This plate lies under a wafer box and guides it onto a load port. Positions are (sideways, ahead) in mm from the wafers' axis; sideways counts to the right as seen from below.
- Port: three round-ended pins, 12 across, at (±115, 80) and (0, -120). Box set down off its place: up to 77 N on one pin.
- Box: the pins finally seat in its own 90° V grooves, apex 13.75 above the plate's lower face. The grooves run radially. The bosses round them are 13.2 wide, on 30 mm centres lengthwise, the outer centre 1 beyond the pin.
- Hold-down hook: enters at (0, 0) through an opening 17.5 wide and 30 long, and bears on the back. A second clamps the front edge, 40 ahead, over a width of 61.
- Code pads: in sockets of the box, 21 across inside, which end at the plate's back, at (±68.5, -91) and (±30, -118).
- Box dowels: 10.2 across, at (0, -35), (±35, -89), (0, -141.5).
- Box feet: 10.2 across, at (±112, -90), (±80, -138), (±70, 48.5). They reach into the plate's back, to 3.25 above its lower face.
- M5 screws: (±138.7, 96.5), (±24.5, 17), (22, -145). Heads stay inside the face.
- Height between box seats and lower face: 8.
- Washed at 70 °C; no metal; 100,000 a year.

The pins must find the box's grooves even when it is set down out of place. Each slot therefore opens at 45° to 27.9 mm at the face, just outside the line of the groove's own flanks, and a collar on the back surrounds the groove's boss.

The outline is a Y: two arms to the front pins and a broad tail over the rear one and the pads. A solid 8 mm plate would sink and warp in moulding, so the back is hollowed to leave a 3 mm face, with a wall round the rim and each opening. At the hook's opening and the front edge, the face is recessed by 4 mm, which leaves a 4 mm ledge.

Screw heads sit in 13 mm recesses on 2 mm of material. Their holes have 0.4 mm of room all round, as do the dowel holes, so an error of pitch doesn't strain the box. Polycarbonate takes the wash, and every opening lies along the mould's pull.

The model, in build123d:

```python
"""Coupling plate. z = 0 on its back, and z runs down to its lower face at 8; x is sideways, y ahead."""

from math import atan2, degrees, hypot
from build123d import *

DOOR_H = 307
DOOR_HEIGHT = 166.5
FRONT_PIN, REAR_PIN, V_APEX = (115, 80), 120, 14.5
ARM_ANGLE = degrees(atan2(FRONT_PIN[1], FRONT_PIN[0]))
DRAFT, RIB_DRAFT = 1, 0.55
WIDE_PLAY = 0.4
SHEET = 3  # thickness of the face over the hollows
FRAME_OUT = 12.25
BOTTOM = DOOR_HEIGHT - DOOR_H / 2 - FRAME_OUT  # the plate's lower face, over the plane of the pins' feet, from which V_APEX counts too
PLATE_T = 8
TIP_RADIUS, TIP_R, STEM, WING = 169, 9, 33.5, -78
PLATE_ARM = [(71, 16.2, 15), (147, 16.2, 12), (157, TIP_R, 8), (TIP_RADIUS + TIP_R, TIP_R, 8.5), (TIP_RADIUS + TIP_R, -TIP_R, 8.5),
             (156, -TIP_R, 10), (141, -21, 12), (92, -21, 0), (91, -19, 0)]  # along, across, radius
PLATE_REAR = [(STEM, 0, 30), (STEM, WING, 18), (130.5, WING, 11), (130.5, -100, 9), (114, -106, 15), (91, -149, 8), (40, -150, 4), (30, -159, 4)]
TAIL_SLOT, TAIL_SIZE = (0, -153), (11, 5)
V_LENGTH, V_WIDTH = 30, 14
V_SLOTS = [(r + 1 - V_LENGTH / 2, a) for r, a in ((hypot(*FRONT_PIN), ARM_ANGLE), (hypot(*FRONT_PIN), 180 - ARM_ANGLE), (REAR_PIN, 270))]
INFO_HOLES, INFO_D = [(-68.5, -91), (68.5, -91), (-30, -118), (30, -118)], 21
DOWELS, DOWEL_D = [(0, -35), (-35, -89), (35, -89), (0, -141.5)], 11
SCREW_D = 5
SCREW_SEAT = 2
HEAD_ROOM = 13
CENTRE_D, CENTRE_W, LEDGE_SIZE, CROTCH = 31, 17.5, (61, 9), 40


def polar(radius, angle, across=0):
    return tuple(Vector(radius, across).rotate(Axis.Z, angle))[:2]


SCREWS = [polar(TIP_RADIUS, ARM_ANGLE), polar(TIP_RADIUS, 180 - ARM_ANGLE), (-24.5, 17), (24.5, 17), (22, -145)]
V_PLACES = [Location((*polar(r, a), 0), a) for r, a in V_SLOTS]


def outline(corners, mirrored=False):
    """A face through (x, y, radius) corners; mirrored adds their images at -x."""
    corners = [(*c, 0)[:3] for c in corners]
    corners += [(-x, y, r) for x, y, r in reversed(corners) if mirrored and x]
    if sum(a[0] * b[1] - a[1] * b[0] for a, b in zip(corners, corners[1:] + corners)) < 0:
        corners.reverse()
    with BuildSketch(mode=Mode.PRIVATE) as sketch:
        Polygon(*[c[:2] for c in corners], align=None)
        for x, y, r in corners:
            if r:
                fillet(sketch.vertices().sort_by_distance((x, y))[0], r)
    return sketch.face()


def drafted(plane, sketch, amount, angle=DRAFT):
    """An intricate sketch, extruded from the plane and narrowing by the angle."""
    prisms = [Solid.extrude(plane * face, plane.z_dir * amount) for face in sketch.faces()]
    walls = lambda prism: [f for f in prism.faces() if abs(f.normal_at().dot(plane.z_dir)) < 0.5]
    return [prism.draft(walls(prism), plane, angle if amount > 0 else -angle) for prism in prisms]


arm = [(*polar(along, ARM_ANGLE, across), r) for along, across, r in PLATE_ARM]
shape = outline([(36, CROTCH, 2), *arm, *PLATE_REAR], mirrored=True)
with BuildPart() as plate:
    add(drafted(Plane.XY, shape, PLATE_T))
    with BuildSketch(mode=Mode.PRIVATE) as pockets:  # hollow back, with a wall round each opening
        add(shape)
        offset(amount=-2.5)
        for places, d in ((SCREWS, HEAD_ROOM), (DOWELS, DOWEL_D), (INFO_HOLES, INFO_D), ([(0, 0)], CENTRE_D)):
            with Locations(*places):
                Circle(d / 2 + 2.6, mode=Mode.SUBTRACT)
        with Locations(*V_PLACES):
            SlotCenterToCenter(V_LENGTH, V_WIDTH + 5, mode=Mode.SUBTRACT)
        with Locations((0, CROTCH)):
            Rectangle(LEDGE_SIZE[0] + 5, 2 * LEDGE_SIZE[1] + 5, mode=Mode.SUBTRACT)
        with Locations(TAIL_SLOT):
            Rectangle(TAIL_SIZE[0] + 5, TAIL_SIZE[1] + 7, mode=Mode.SUBTRACT)
    add(drafted(Plane.XY, pockets, PLATE_T - SHEET), mode=Mode.SUBTRACT)
    with BuildSketch(Plane.XY.offset(1)):
        with Locations(*V_PLACES):
            SlotCenterToCenter(V_LENGTH, V_WIDTH + 4.6)
    extrude(amount=PLATE_T - SHEET - 0.5, taper=-45)
    with BuildSketch():  # collars round the bosses of the box's V grooves
        with Locations(*V_PLACES):
            SlotCenterToCenter(V_LENGTH, V_WIDTH + 5)
            SlotCenterToCenter(V_LENGTH, V_WIDTH, mode=Mode.SUBTRACT)
    extrude(amount=-5, taper=RIB_DRAFT)

    face = Plane.XY.offset(PLATE_T)
    with BuildSketch(face):  # flanks that steer the pins into the box's V grooves
        with Locations(*V_PLACES):
            SlotCenterToCenter(V_LENGTH, 2 * (V_APEX - BOTTOM) + 0.4)
    extrude(amount=-7.2, taper=45, mode=Mode.SUBTRACT)
    with BuildSketch():
        Circle(CENTRE_D / 2 - 0.5)
        Rectangle(CENTRE_W, CENTRE_D, mode=Mode.INTERSECT)
        with Locations(*V_PLACES):
            SlotCenterToCenter(V_LENGTH, V_WIDTH)
        with Locations(*INFO_HOLES):
            Circle(INFO_D / 2)
        with Locations(*DOWELS):
            Circle(DOWEL_D / 2)
        with Locations(TAIL_SLOT):
            RectangleRounded(*TAIL_SIZE, 1)
    extrude(amount=PLATE_T, taper=-DRAFT, mode=Mode.SUBTRACT)
    with BuildSketch(face):  # ledges for the port's hold-down hooks
        Circle(CENTRE_D / 2)
        with Locations((0, CROTCH)):
            RectangleRounded(LEDGE_SIZE[0], 2 * LEDGE_SIZE[1], 1.5)
    extrude(amount=-PLATE_T / 2, taper=DRAFT, mode=Mode.SUBTRACT)
    with BuildSketch(face):
        with Locations(*SCREWS):
            Circle(HEAD_ROOM / 2)
    extrude(amount=SCREW_SEAT - PLATE_T, taper=DRAFT, mode=Mode.SUBTRACT)
    with Locations(*SCREWS):
        Hole(SCREW_D / 2 + WIDE_PLAY)

result = plate.part
```
